A spraying drone lands on two skids of 20 mm tube, and a soft foot is wanted at each of the four skid ends. From the end of the skid there are 142 mm of free tube before a hard joint, whose underside lies 13 mm below the tube's axis and must stay off the ground. A landing at 3 g with a full tank puts about 194 N on each foot. The ground may be stony, muddy or wet with spray liquid, and worn feet are changed in the field. Yearly need: 800.

The foot only has to cushion, grip the tube and lift the joint, and a plain foam tube does all three. It is sawn from tubular stock, which needs no mould. The stock must be closed-cell foam: open cells would soak up spray liquid and wet the hands that change the foot.

At 34 mm outside diameter it puts 7 mm of foam under the skid and holds the joint 4 mm off level ground before the foam gives. The bore is 19.4 mm, 0.6 mm under the tube, so the sleeve holds by its own squeeze and is pushed on or pulled off by hand.

A length of 125 mm spreads the load over most of the free tube and stops 17 mm short of the joint. How far the foam sinks in a 3 g landing is to be tested.

The part in build123d (millimetres):

```python
"""Skid sleeve."""

from build123d import *

TUBE_D = 20
FOAM_D = 34
FOAM_BORE = TUBE_D - 0.6
FOAM_L = 125
UP = (Align.CENTER, Align.CENTER, Align.MIN)


def tube(d, bore, length, *holes):
    """A hole is its place along the tube and its diameter; it goes through the upper wall."""
    with BuildPart() as piece:
        with BuildSketch(Plane.YZ):
            Circle(d / 2)
            Circle(bore / 2, mode=Mode.SUBTRACT)
        extrude(amount=length)
        for x, hole in holes:
            with Locations((x, 0, 0)):
                Cylinder(hole / 2, d, align=UP, mode=Mode.SUBTRACT)
    return piece.part


result = tube(FOAM_D, FOAM_BORE, FOAM_L)
```
